- Sits on a servo motor's shaft and drives the roll joint of a robot's forearm.
- Mating gear: module 1, 54 teeth, 20° pressure angle, hardened, 50 mm from the motor's axis. Its teeth lie between 15.5 and 26.5 mm from the motor's face.
- Shaft: 11 mm across, 25 mm long, with a key 4 × 4 × 16.
- The motor's plate takes up the first 8.5 mm from the motor's face and is open to a diameter of 50 mm. Beyond it the room has a radius of 27 mm and ends 29.5 mm from the face.
- Torque 0.64 N m, peaks of 1.9 N m, both ways; up to 4200 rpm.
- Runs in grease, for years without service.
- Number: 400 a year.

The distance fixes the teeth: 2 × 50 / 1 − 54 = 46. At the pitch radius of 23 mm, 1.9 N m is only 83 N, so wear decides the material and not breakage. I turn and hob the pinion from 16MnCr5, case-harden it to match its mate, and grind the bore.

The teeth are 11 mm wide and 48 mm across their tips, 3 mm clear of the room's wall. Each tooth is thinned by 0.08 mm, so the pair can't bind.

A hub, 24 mm across and 9 mm long, points back toward the motor through the plate's opening, where there is room to spare. It lengthens the grip on the shaft to 19 mm. It also takes an M4 set screw that presses on the key, with nearly 5 mm of thread above the keyway. The screw is tightened before the motor goes in.

The part in FreeCAD (millimetres):

```python
"""J4 pinion, for the forearm's roll joint.

z = 0 is the teeth's end away from the motor, 26 from the motor's face; z runs toward the motor, and the hub with it.
"""

import math
import FreeCAD as App
import Part
from FreeCAD import Vector

KEY_WIDTH, KEY_DEPTH = 4, 1.8  # depth in the hub; DIN 6885
LEAD_IN = 0.5

MODULE = 1
TEETH = 46
WIDTH = 11
BORE = 11
HUB_D = 24
HUB_L = 9
BACKLASH = 0.08
SET_SCREW_D = 4  # M4, tapped


def polar(r, angle):
    return Vector(r * math.cos(math.radians(angle)), r * math.sin(math.radians(angle)), 0)


def tooth_outline():
    """Involute teeth of 20 degrees, with one tooth on +x."""
    m, n, angle = MODULE, TEETH, math.radians(20)
    pitch = m * n / 2
    base, root, tip = pitch * math.cos(angle), pitch - 1.25 * m, pitch + m

    def involute(a):
        return math.tan(a) - a

    def half(r):
        return math.degrees((math.pi * m / 2 - BACKLASH) / (2 * pitch) + involute(angle) - involute(math.acos(min(base / r, 1))))

    low = max(base, root + 0.3 * m)
    foot = half(low) + math.degrees(0.15 * m / root)
    edges = []
    for k in range(n):
        at, following = 360 * k / n, 360 * (k + 1) / n
        rise, fall = ([polar(r, at + side * half(r)) for r in (low, (low + tip) / 2, tip)] for side in (-1, 1))
        edges += [
            Part.makeLine(polar(root, at - foot), rise[0]),
            Part.Arc(*rise).toShape(),
            Part.makeLine(rise[2], fall[2]),
            Part.Arc(*fall[::-1]).toShape(),
            Part.makeLine(fall[0], polar(root, at + foot)),
            Part.makeLine(polar(root, at + foot), polar(root, following - foot)),
        ]
    return Part.Face(Part.Wire(edges))


def gear_section():
    """The turned blank."""
    r, tip, c = BORE / 2, MODULE * 1.01 * (TEETH / 2 + 1), LEAD_IN
    height = WIDTH + HUB_L
    points = [
        (r, c), (r + c, 0), (tip, 0), (tip, WIDTH),
        (HUB_D / 2, WIDTH), (HUB_D / 2, height - c), (HUB_D / 2 - c, height),
        (r + c, height), (r, height - c), (r, c),
    ]
    return Part.Face(Part.makePolygon([Vector(x, 0, z) for x, z in points]))


height = WIDTH + HUB_L
wheel = gear_section().revolve(Vector(0, 0, 0), Vector(0, 0, 1), 360)
wheel = wheel.common(tooth_outline().extrude(Vector(0, 0, height)))

keyway = Part.makeBox(BORE / 2 + KEY_DEPTH, KEY_WIDTH, height, Vector(0, -KEY_WIDTH / 2, 0))
wheel = wheel.cut(keyway).removeSplitter()

# set screw on the key
set_screw_hole = Part.makeCylinder(SET_SCREW_D / 2, HUB_D / 2)
set_screw_hole.Placement = App.Placement(
    Vector(BORE / 2, 0, WIDTH + HUB_L / 2),
    App.Rotation(Vector(1, 1, 1), 120),
)

result = wheel.cut(set_screw_hole).removeSplitter()
Part.show(result)
```
